At the front of a rover's cargo tray stands a panel that keeps the load aboard. Datum: on the front face, at mid-width, 2.5 mm above the tray's floor; u across, v up the panel, which leans back 17°.

- Braking pushes a 400 mm wide crate against it with 883 N.
- Behind it, a square tube of 25.4 mm, 470 mm long, is bonded across at v 47 and carries the middle.
- Four M5 screws hold it to brackets on the tray's walls, at u ±279, v 35 and 81. The walls may stand 1 mm off their place.
- Outdoors, in a signal colour.
- Yearly need: 40.

The tube carries the middle, so the panel works hardest between the tube's ends at u 235 and the screws at u 279. There each side bends with 442 N x 44 mm = 19.4 N m. The section is about 102 mm high after its opening, so in 4.76 mm sheet it has 385 mm³ and sees 50 MPa, or about 60 if the crate stands to one side. 6061-T6 yields at about 270 MPa, which leaves room for knocks.

The panel is 592 mm wide and reaches v 117 at its corners. The top edge drops to 72 in the middle, still above the tube's upper face at 59.7. Two slanted openings start at v 67, so they also clear the bonded strip.

The screw holes are slots, 8.5 x 5.5 mm, lying across the panel; they take up the walls' error. One laser cut makes the whole outline, and yellow powder coat finishes it.

CAD program (CadQuery, mm):

```python
"""Front panel."""

import cadquery as cq

PANEL_T = 4.76
CLEAR = {3: 3.4, 4: 4.5, 5: 5.5, 6: 6.6, 8: 9, 10: 11}  # clearance holes, ISO 273
SLOT_PLAY = 3
SIDES = (-1, 1)
HULL_X = 292
PANEL_X = 296
PANEL_H = 117
ANGLE_PITCH = 46
ANGLE_PANEL_HOLE = 13
FRONT_ANGLE_V = 58


def both_sides(half):
    """A closed outline from its half at +x."""
    return half + [(-x, y) for x, y in half[::-1]]


def panel_holes(v):
    return [(s * (HULL_X - ANGLE_PANEL_HOLE), v + k * ANGLE_PITCH / 2) for s in SIDES for k in SIDES]


half = [(91, 9.5), (102, 0), (283, 0), (PANEL_X, 18), (PANEL_X, PANEL_H), (164, 100), (131, 72)]
slot = [(148, 67), (184, 70), (197, 82), (274, 93), (282, 101), (172, 86)]

result = (
    cq.Workplane("XY")
    .polyline(both_sides(half))
    .close()
    .extrude(-PANEL_T)
    .edges("|Z")
    .fillet(2)
    .faces(">Z")
    .workplane(origin=(0, 0, 0))
    .polyline(slot)
    .close()
    .polyline([(-x, v) for x, v in slot[::-1]])
    .close()
    .cutThruAll()
    .pushPoints(panel_holes(FRONT_ANGLE_V))
    .slot2D(CLEAR[5] + SLOT_PLAY, CLEAR[5])
    .cutThruAll()
)
```
